- Sits under the chassis of a six-wheel rover model, across the slot in which the middle axle's guide bar slides. It rests the body on that axle's beam, and carries the beam when the model is lifted.
- Datum: slot's centre, on the chassis's underside; x along the slot, y across.
- Slot: 3.25 mm wide. The bar in it is 3 mm thick, with its underside 0.3 mm above the datum.
- Beam: top face 3.1 mm below the datum, 7 mm wide in y.
- Two legs join bar and beam. They are 3 mm thick in y, with inner faces at x = ±6.05, and slide up to 3.3 mm either way.
- Two keys come down through the chassis at y = ±5.4. They are 3.1 × 3.0 mm and end 3 mm below the datum.
- Two steering links stand on the beam, one on each side of the slot. At full lock their faces come as near as 3.7 mm to the keys' centres.
- Loads: 25 N from the body above, or 25 N if someone pulls the beam down.
- No glue; dry rooms; 20,000 a year.

The gap between chassis and beam is 3.1 mm, so a piece of 3 mm birch plywood fills it and leaves 0.1 mm for sliding.

Between the legs the room shrinks to 2 × (6.05 − 3.3) = 5.5 mm at full travel. The middle is therefore a strip 4.6 mm wide. Beyond the legs it can swell to within 0.5 mm of the links, and there it has two round eyes of 6.4 mm. Each holds a 3 × 3 mm hole that grips its key by 0.1 mm, with about 1.1 mm of wood outside the corners.

The body's 25 N bears on at least 4.6 × 7 = 32 mm² of beam, under 1 MPa. When the beam is pulled down, the bar bends the strip between the keys: 25 × 10.8 / 4 / 6.9 = 10 MPa. The wood stands that if its face grain runs along y, and it must be cut so: across the grain, thin three-ply bears little more than 10 MPa. Whether friction on the two keys holds 12.5 N each must be tested.

The outline is a single laser cut.

The part in CadQuery (millimetres):

```python
"""Guide spacer. Bridges the chassis slot under the guide bar: it rests the body on the middle beam, and carries that beam when lifted. The origin is on its underside, 3 mm below the datum"""

import cadquery as cq

T = 3.0  # sanded three-ply, gauged for each batch
GUIDE_Y, GUIDE_EYE, GUIDE_W = 5.4, 6.4, 4.6
GUIDE_KEYS = [(0, -GUIDE_Y), (0, GUIDE_Y)]


def mortises(body, *places, size=(T, T)):
    return body.pushPoints(places).rect(*size).cutBlind(T)


part = (
    cq.Workplane("XY")
    .rect(GUIDE_W, 2 * GUIDE_Y)
    .extrude(T)
    .pushPoints(GUIDE_KEYS)
    .circle(GUIDE_EYE / 2)
    .extrude(T)
)

result = mortises(part, *GUIDE_KEYS)
```
